In a telescopic robot arm, an endless belt loop pulls the inner stage. The loop is held at one point on each run, and this is the piece that presses it against a flat block there.

- The belt is HTD 5M, 15 mm wide, and may not be cut or punched. Its smooth back lies on the block and its teeth face this part.
- The block is 30 mm long and 31 mm wide, with two M4 threads 11.5 mm either side of the belt's centreline, midway along.
- The belt pulls with up to 600 N, in both directions.
- The part lies inside the loop. The runs are 30.7 mm apart, and the clamps on the two runs pass each other, so each may take up 14 mm at most, screw heads included.
- 1200 a year.

Pressure alone can slip, so the clamp has to mesh with the belt. I mill six grooves into its face at the 5 mm pitch, 3.2 mm wide and 2.1 mm deep, which leaves 100 N for each tooth.

The plate matches the block, 30 × 31 mm, and its screws pass beside the belt with 1.75 mm between hole and belt edge. It is 6 mm thick. With a 4 mm screw head that makes 10 mm on each run, so two passing clamps keep over 10 mm between them.

Under the grooves 3.9 mm is left. If half the pull pushes the plate off the teeth, 300 N on a 23 mm span gives 1.7 N m and about 23 MPa. The screws load it far more, because the plate rests only on the 15 mm belt and its ends stand clear of the block. At the usual 3 N m an M4 screw pulls with about 3750 N, on a lever of 7.75 mm to the middle of its half of the belt. That is 29 N m and about 380 MPa, and 6061-T6 yields at 276 MPa. So the screws must be tightened to 1 N m only: 1250 N each gives 9.7 N m and 127 MPa, or 150 MPa together with the push of the teeth, which the plate bears. They then press the belt on the block with 2500 N, which at a friction of 0.3 holds 750 N against the pull of 600 N.

Aluminium also cuts fast, and the grooves are most of the work.

The model, in FreeCAD:

```python
"""Belt clamp."""

import FreeCAD as App
import Part
from FreeCAD import Vector

BELT_PITCH = 5
BELT_BACK = 1.17
BELT_LAND = 0.57
BELT_T = BELT_BACK + BELT_LAND
GROOVE_W = 3.2
GROOVE_DEPTH = 2.1
CLAMP_L, CLAMP_T, CLAMP_Y, CLAMP_HOLE_Y = 30, 6, 15.5, 11.5
CLEAR = {3: 3.4, 4: 4.5, 5: 5.5, 6: 6.6, 8: 9, 10: 11, 12: 13.5, 16: 17.5}


def toothed(start, count):
    """Grooves for the teeth of a 5M belt, in a face on z = 0."""
    return [
        Part.makeBox(GROOVE_W, 80, 2 * GROOVE_DEPTH,
                     Vector(start + BELT_PITCH * k - GROOVE_W / 2, -40, -GROOVE_DEPTH))
        for k in range(count)
    ]


clamp = Part.makeBox(CLAMP_L, 2 * CLAMP_Y, CLAMP_T, Vector(-CLAMP_L / 2, -CLAMP_Y, -CLAMP_T))
holes = [
    Part.makeCylinder(CLEAR[4] / 2, CLAMP_T + BELT_T, Vector(0, y, -CLAMP_T))
    for y in (-CLAMP_HOLE_Y, CLAMP_HOLE_Y)
]
clamp = clamp.cut(toothed(-2.5 * BELT_PITCH, 6)).cut(holes).removeSplitter()

result = clamp
Part.show(result)
```
